- Outer roof skin at each end of a bus, from the roof fairing to the screen; both ends are alike, 400 a year.
- Datum: centre of the bus; x across, y toward the end, z above the road.
- Neighbours' edges: side covers at x = ±776, the fairing's end face near y = 1266 at the roof's height, roof strips ending at y = 1268.
- The roof's surface on the centreline is at z = 2525 over a steel former at y = 1301 and at 2455 over another at y = 1950. Toward the side covers it falls by 96. Elastic adhesive joins it to both.
- The screen is 6 mm glass, flush with the skin, on 4 mm of adhesive. Its top edge is at z = 2283 in the middle and 2205 at the sides.
- Two satellite antennas stand under the skin at (±250, 1400), up to z = 2500, and must see the sky.
- Full sun, snow, rain.

The antennas rule out a metal skin. I choose 4.5 mm ASA sheet, which lets their signals through, bears sunlight and can be vacuum-formed in one piece at this volume. At the antennas the underside is near z = 2514, about 14 mm above them.

The cap reaches to x = ±772 and is then 1,544 mm wide. Painted light grey, it reaches about 65 °C in full sun, 45 K above the workshop. It then grows 1,544 x 80e-6 x 45 = 5.6 mm, half on each side, which the 4 mm seams take. At the back it starts at y = 1274, about 8 mm clear of the fairing's face and 6 mm from the strips. A joint of 3 mm would be too narrow: at 45 K half the cap's length beside the strips grows 550 x 80e-6 x 45 = 2.0 mm toward them, and half of a strip, also of ASA and 1,266 mm long, grows 2.3 mm toward the cap, so it would close and be 1.3 mm short. Of the 6 mm, 1.7 mm stay open.

At the brow the skin steps down by 10 mm to a land: 6 for the glass and 4 for its adhesive. The step is spread over 24 mm of height so that the sheet can follow it. The land runs down to z = 2185, which is 20 mm below the glass edge at the sides and almost 100 in the middle, so the screen overlaps the roof everywhere.

The model, in build123d:

```python
"""Roof cap."""

import math
from bisect import bisect
from functools import cache
from itertools import accumulate
from build123d import *

AXLE_Y = 1875
HUB_Z = 357
ARCH_R = 432
SKIN = 4.5
GAP = 4
JOGGLE = 10
FLANK_X = 922
FLARE, FLARE_R = 58, (450, 610, 670)  # radius of the lip, and of the foot beside and above the wheel
END_ROWS = [  # height, half length, sweep-back at SWEEP_X, corner radius
    (100, 2771, 113, 170), (340, 2772, 113, 170), (500, 2772, 113, 155), (610, 2770, 113, 142), (680, 2751, 115, 135),
    (765, 2712, 118, 128), (876, 2671, 120, 120), (992, 2652, 120, 112), (1210, 2632, 119, 100), (1600, 2586, 108, 90),
    (2000, 2514, 84, 90), (2200, 2474, 72, 76), (2300, 2453, 68, 56), (2700, 2370, 60, 56)]
SWEEP_X = 700
ROOF_Z, ROOF_DROP, ROOF_END, ROOF_CROWN, BROW_R = 2536, 230, 2400, 96, 140
SEAM_X = 774  # between roof or screen and the side covers
SCREEN_TOP = 2283
SCREEN_DROOP = 78
HUMP_Y = 1275
ROOF_START = HUMP_Y - 1  # 6 from the roof strips, as both grow in the sun


def outline(corners, inset=0, z=0):
    """Lines and arcs round corners (x, y, radius) that run anticlockwise, drawn smaller by inset."""
    points = [Vector(c[0], c[1], z) for c in corners]
    runs = []
    for k, corner in enumerate(corners):
        into, out = (points[k] - points[k - 1]).normalized(), (points[(k + 1) % len(points)] - points[k]).normalized()
        turn = math.atan2(into.cross(out).Z, into.dot(out))
        left = Vector(-into.Y - out.Y, into.X + out.X).normalized()
        tip, hand = points[k] + left * (inset / math.cos(turn / 2)), math.copysign(1, turn)
        if len(corner) > 2 and corner[2]:
            radius = max(corner[2] - inset * hand, 1)
            leg = radius * abs(math.tan(turn / 2))
            runs.append([tip - into * leg, tip + left * (hand * radius * (1 / math.cos(turn / 2) - 1)), tip + out * leg])
        else:
            runs.append([tip])
    edges = []
    for run, following in zip(runs, runs[1:] + runs[:1]):
        edges += [Edge.make_three_point_arc(*run)] if len(run) == 3 else []
        edges += [Edge.make_line(run[-1], following[0])] if (run[-1] - following[0]).length > 1e-6 else []
    return edges


def rounded(corners, inset=0):
    return Face(Wire(outline(corners, inset)))


def oblong(x0, x1, y0, y1, radius=0):
    return [(x0, y0, radius), (x1, y0, radius), (x1, y1, radius), (x0, y1, radius)]


def steps(first, last, count):
    return [first + (last - first) * k / count for k in range(count + 1)]


def polar(radius, degrees, centre=(0, 0)):
    return centre[0] + radius * math.cos(math.radians(degrees)), centre[1] + radius * math.sin(math.radians(degrees))


def ease(t):
    t = min(max(t, 0), 1)
    return t * t * (3 - 2 * t)


def read_off(rows, at):
    """The values of a table between its rows, on a smooth curve that doesn't overshoot them."""
    at = min(max(at, rows[0][0]), rows[-1][0])
    k = min(bisect(rows, (at, math.inf)), len(rows) - 1) - 1
    before, a, b, after = rows[max(k - 1, 0)], rows[k], rows[k + 1], rows[min(k + 2, len(rows) - 1)]
    span = b[0] - a[0]
    t, values = (at - a[0]) / span, []
    for i in range(1, len(a)):
        rate = (b[i] - a[i]) / span
        near = [(q[i] - p[i]) / (q[0] - p[0]) if p is not q else rate for p, q in ((before, a), (b, after))]
        start, end = (2 * r * rate / (r + rate) if r * rate > 0 else 0 for r in near)
        values.append(a[i] + (b[i] - a[i]) * t * t * (3 - 2 * t) + span * t * (1 - t) * ((1 - t) * start - t * end))
    return values


def blend(a, b, radius):
    """The distance from two faces whose common edge is rounded."""
    return math.hypot(max(a + radius, 0), max(b + radius, 0)) + min(max(a, b) + radius, 0) - radius


@cache
def end_row(z):
    return read_off(END_ROWS, z)


def outside(x, y, z):
    """How far a point lies outside the body: flank with its flare, swept end and crowned roof, rounded into each other."""
    x, y = abs(x), abs(y)
    reach, sweep, radius = end_row(z)
    from_hub = math.hypot(y - AXLE_Y, max(z - HUB_Z, 0))
    foot = FLARE_R[1] + (FLARE_R[2] - FLARE_R[1]) * ease((z - HUB_Z) / ARCH_R)
    flank = x - FLANK_X - FLARE * ease((foot - from_hub) / (foot - FLARE_R[0]))
    end = y - reach + sweep * ((x / SWEEP_X) ** 2 + (x / SWEEP_X) ** 4) / 2
    roof = z - ROOF_Z + ROOF_DROP * (y / ROOF_END) ** 5 + ROOF_CROWN * (x / SEAM_X) ** 3.5
    return blend(flank, blend(end, roof, BROW_R), radius)


def on_skin(start, way, shape=outside):
    """Where a line from inside a shape leaves it, and the normal there."""
    way, run = [w / math.hypot(*way) for w in way], 0
    for _ in range(300):
        point = [s + w * run for s, w in zip(start, way)]
        miss = shape(*point)
        if abs(miss) < 1e-4:
            break
        run -= 0.7 * miss

    def rise(k, step):
        return shape(*(p + step * (i == k) for i, p in enumerate(point)))
    return Vector(point), Vector([rise(k, 0.1) - rise(k, -0.1) for k in range(3)]).normalized()


def on_end(x, z, shape=outside):
    return on_skin((x, 2000, z), (0, 1, 0), shape)


def on_roof(x, y):
    return on_skin((x, y, 2000), (0, 0, 1))


def sunk(line, depth):
    return [spot - normal * depth for spot, normal in line]


def spline_chain(points, knots, span=5):
    """Splines of a few spans each, which run smoothly into one another."""
    gaps = [b - a for a, b in zip(knots, knots[1:])]
    chords = [(b - a) / gap for a, b, gap in zip(points, points[1:], gaps)]
    ways = [chords[0], *((a * after + b * before) / (before + after) for a, b, before, after in zip(chords, chords[1:], gaps, gaps[1:])), chords[-1]]
    ways[0], ways[-1] = chords[0] * 2 - ways[1], chords[-1] * 2 - ways[-2]
    breaks = [0, *range(span, len(gaps) - 1, span), len(gaps)]
    return [Edge.make_spline(points[a:b + 1], [ways[a], ways[b]], parameters=knots[a:b + 1], scale=False) for a, b in zip(breaks, breaks[1:])]


def surface(plane, sections, depth):
    """The faces and the rim of a loft through sections of the skin, so deep under it."""
    rows = [[Vector(p.dot(plane.x_dir), p.dot(plane.y_dir), p.dot(plane.z_dir)) for p in sunk(row, depth)] for row in sections]
    knots = [0, *accumulate(sum((row[i + 1] - row[i]).length for row in rows) / len(rows) for i in range(len(rows[0]) - 1))]
    chains = [spline_chain(row, knots) for row in rows]
    top = [Face.make_surface_from_curves(a, b) for first, second in zip(chains, chains[1:]) for a, b in zip(first, second)]
    return top, [*chains[0], *chains[-1], *(Edge.make_line(a[end], b[end]) for a, b in zip(rows, rows[1:]) for end in (0, -1))]


def lofted(plane, sections, wall):
    """All that lies under such a surface, a wall's depth in; or, for a pair of depths, all that lies between them."""
    if isinstance(wall, tuple):
        (outer, outer_rim), (inner, inner_rim) = (surface(plane, sections, depth) for depth in wall)
        return Solid(Shell([*outer, *inner, *map(Face.make_surface_from_curves, outer_rim, inner_rim)]))
    (top, rim), down = surface(plane, sections, wall), Vector(0, 0, -700)
    return Solid(Shell([*top, *(Face.extrude(edge, down) for edge in rim), *(Pos(down) * face for face in top)]))


def screen_top(x):
    return SCREEN_TOP - SCREEN_DROOP * (x / SEAM_X) ** 4


def roof_shape(x, y, z):
    """The roof steps down at the brow to a land behind the screen."""
    return outside(x, y, z) + JOGGLE * ease((screen_top(x) + 19 - z) / 24)


@cache
def roof_form(wall):
    across = steps(-SEAM_X - 45, SEAM_X + 45, 20)
    brow = [math.degrees(math.atan2(screen_top(x) - 2000, on_end(x, screen_top(x))[0].Y - 2100)) for x in across]
    sections = [[on_roof(x, y) for x in across] for y in steps(ROOF_START - 60, 2100, 11)[:-1]]
    fans = [[*steps(90, a + 6, 12), *steps(a + 5, a - 3, 18), *steps(a - 4, 8, 4)] for a in brow]
    sections += [[on_skin((x, 2100, 2000), (0, *polar(1, a)), roof_shape) for x, a in zip(across, row)] for row in zip(*fans)]
    return lofted(Plane.XY, sections, wall)


form = roof_form
trim = rounded(oblong(GAP / 2 - SEAM_X, SEAM_X - GAP / 2, ROOF_START, 2500))
floor = 2185
wall = SKIN
under = 0

with BuildPart() as part:
    extrude(Pos(0, 0, floor) * trim, amount=600, dir=(0, 0, 1))
    add(form((under, wall)), mode=Mode.INTERSECT, clean=False)

result = part.part
```
